At each end of a robot's tubular body, one of these carries a wheel's two bearings and its gear motor. Datum: the axle line, z outward, zero at the face toward the wheel, which turns 1 mm away.

The tube ends at z = -9.1, with a 50.2 mm bore. Inside it are two rails, reaching in to radius 23.3 at ±90 degrees from straight down, with their undersides 0.3 mm above the axis, and two 8 mm lugs with M3 inserts at radius 21.8, ±116 degrees. The bearings measure 6 × 13 × 5 and occupy z = -21 to -16 and -6 to -1; an 8 mm sleeve, 10 mm long, lies between their inner rings. The motor's mount has a 16.9 mm socket that reaches over the inner bearing's housing to z = -19; it rests at z = -24 and is held by 2.2 mm tapping screws 12.6 mm either side of the axis, level with it.

A hand on the body puts 74 N on the wheel, up to z = 22. The outside flares to 67 mm for looks. Make 100 a year.

With 74 N at z = 22 and bearings 15 mm apart, the outer bearing takes about 200 N and the inner one 126 N the other way. A thin plate would fold under that couple. Seven ribs, 0.9 mm thick, tie the bearing boss to the cone instead, about 15 mm deep at the boss and 6.5 mm where they meet the cone.

It is an ABS print, made on its wide face, so the 45 degree flare and the spigot rise without support. Printed bores are not true enough for bearings, so both seats are reamed to 13.05 mm, with room for glue. The inner bearing stops on a shoulder.

The spigot is 6 mm long with a 1.3 mm wall and fits the bore with 0.15 mm all round. Its notches pass the lugs and bear on the rails, which sets the angle. The two M3 screw heads sit 1.1 mm below the face, clear of the wheel. The boss is 16.4 mm across, which leaves the motor mount 0.25 mm of float.

The part in CadQuery (millimetres):

```python
"""Collar. Axis z, outward; z = 0 is the face toward the wheel, and x points straight down."""

import cadquery as cq

SLIDE = 0.15
LEAD_IN = 0.4
SKIN = 0.9  # two beads
WHEEL_X = 87.8
WHEEL_W = 28.4
TUBE_R, TUBE_L = 26.5, 127
TUBE_WALL = 1.4
BORE_R = TUBE_R - TUBE_WALL
SEAM = 0.5
RAIL_Z = 0.3
COLLAR_R, COLLAR_CONE, COLLAR_L = 33.5, 7.5, 9.1
COLLAR_PLATE, COLLAR_WALL = 0.75, 1.3
COLLAR_RIB_ROOT, COLLAR_RIB_H = 16, 5  # the ribs' depth at the boss, where they reach the inner bearing, and in the cone's wall
SPIGOT_L, SPIGOT_WALL, SPIGOT_ROOT = 6, 1.3, 0.8  # the spigot runs on at full thickness into the cone
LUG_R = 21.8
LUG_ANGLE = 26
LUG_D = 8
COLLAR_SCREW_L, PILLAR_D = 12, (6, 8.6)
COLLAR_RIB_ANGLES = [180, *[k * a for k in (-1, 1) for a in (30, 90, 90 + LUG_ANGLE)]]  # four of them meet the posts and pillars
COLLAR_X = TUBE_L / 2 + COLLAR_L
BEARING_D = 13
BEARING_W = 5
SEAT_D, SEAT_FLOAT = BEARING_D + 0.05, 0.2  # reamed, with room for glue
SPACER_L = 2
SLEEVE_L = 10
MOTOR_GAP = 5.2
BOSS_D, BOSS_SHOULDER_D = 16.4, 11.6
CUP_FLOOR = 2.2
CUP_SCREW_Y, CUP_SCREW_L, POST_D = 12.6, 9.5, 5
WHEEL_FACE_X = WHEEL_X - WHEEL_W / 2
OUTER_BEARING_X = WHEEL_FACE_X - SPACER_L - BEARING_W
INNER_BEARING_X = OUTER_BEARING_X - SLEEVE_L - BEARING_W
MOTOR_X = INNER_BEARING_X - MOTOR_GAP
INSERT_L = 4
TAP_PILOT = 1.9
M3_CLEAR = 3.4
M3_SINK = 6.8
COLLAR_HEAD_Z = COLLAR_SCREW_L - COLLAR_L - INSERT_L


def lug_places(z=0):
    """Where the collar is screwed on; each place's own x points away from the axis."""
    return cq.Workplane("XY", origin=(0, 0, z)).polarArray(LUG_R, -90 - LUG_ANGLE, 2 * (90 + LUG_ANGLE), 2)


def turned(points):
    """A profile of (radius, z) points, revolved about the z axis."""
    return cq.Workplane("XZ").polyline(points).close().revolve(360, (0, 0, 0), (0, 1, 0))


spigot_r = BORE_R - SLIDE
inner_r = spigot_r - SPIGOT_WALL
end = -COLLAR_L - SPIGOT_L
lip = COLLAR_CONE - COLLAR_L
room_r = COLLAR_R - COLLAR_WALL
boss_end = INNER_BEARING_X - COLLAR_X
post_end = MOTOR_X + CUP_FLOOR - COLLAR_X
collar = turned([
    (0, 0), (0, -COLLAR_PLATE), (room_r - COLLAR_WALL, -COLLAR_PLATE), (room_r - COLLAR_WALL, -COLLAR_PLATE - 1.4),
    (inner_r, SPIGOT_ROOT - COLLAR_L), (inner_r, end), (spigot_r - LEAD_IN, end), (spigot_r, end + LEAD_IN), (spigot_r, -COLLAR_L),
    (TUBE_R - SEAM, -COLLAR_L), (COLLAR_R, lip), (COLLAR_R, -LEAD_IN), (COLLAR_R - LEAD_IN, 0),
])

# Bearing boss, ribs and the posts for the motor cup
collar = collar.union(cq.Workplane("XY").circle(BOSS_D / 2).extrude(boss_end).faces("<Z").edges().chamfer(LEAD_IN))
rib = (
    cq.Workplane("XZ")
    .polyline([
        (BEARING_D / 2, -COLLAR_PLATE / 2), (BEARING_D / 2, -COLLAR_RIB_ROOT), (room_r - lip - COLLAR_RIB_H, -COLLAR_RIB_H),
        (room_r + 0.8, -COLLAR_PLATE / 2),
    ])
    .close()
    .extrude(SKIN / 2, both=True)
)
for angle in COLLAR_RIB_ANGLES:
    collar = collar.union(rib.rotate((0, 0, 0), (0, 0, 1), angle))
cup_screws = [(0, -CUP_SCREW_Y), (0, CUP_SCREW_Y)]
collar = collar.union(cq.Workplane("XY").pushPoints(cup_screws).circle(POST_D / 2).extrude(post_end))
collar = collar.cut(
    cq.Workplane("XY", origin=(0, 0, post_end)).pushPoints(cup_screws).circle(TAP_PILOT / 2).extrude(CUP_SCREW_L - 1)
)

# Two seats for 686 bearings: the inner one stops on the shoulder, the outer one on the sleeve, clear of a 45 degree cone
seat_r, shoulder, cone = SEAT_D / 2, INNER_BEARING_X + BEARING_W - COLLAR_X, OUTER_BEARING_X + 0.3 - SEAT_FLOAT - COLLAR_X
collar = collar.cut(turned([
    (0, 0), (0, boss_end), (seat_r + LEAD_IN, boss_end), (seat_r, boss_end + LEAD_IN), (seat_r, shoulder),
    (BOSS_SHOULDER_D / 2, shoulder), (BOSS_SHOULDER_D / 2, cone - 0.8), (seat_r, cone),
    (seat_r, -LEAD_IN), (seat_r + LEAD_IN, 0),
]))

# Notches for the tube's rails and lugs
collar = collar.cut(
    cq.Workplane("XY", origin=(SLIDE - RAIL_Z - LUG_D / 2, 0, -COLLAR_L))
    .pushPoints([(0, -spigot_r), (0, spigot_r)])
    .rect(LUG_D, 6)
    .extrude(-SPIGOT_L)
)
collar = collar.cut(lug_places(-COLLAR_L).rect(LUG_D + 4 * SLIDE, LUG_D + 4 * SLIDE).extrude(-SPIGOT_L))

# Pillars for the two screws, whose heads lie behind the wheel
pillar = cq.Solid.makeCone(PILLAR_D[0] / 2, PILLAR_D[1] / 2, COLLAR_L, pnt=cq.Vector(0, 0, -COLLAR_L))
screw = turned([
    (0, 0), (0, COLLAR_HEAD_Z - COLLAR_L), (M3_CLEAR / 2, COLLAR_HEAD_Z - COLLAR_L),
    (M3_CLEAR / 2, COLLAR_HEAD_Z - (M3_SINK - M3_CLEAR) / 2), (M3_SINK / 2, COLLAR_HEAD_Z), (M3_SINK / 2, 0),
]).val()
collar = collar.union(lug_places().eachpoint(lambda place: pillar.moved(place), True))
collar = collar.cut(lug_places().eachpoint(lambda place: screw.moved(place), True))

result = collar
```
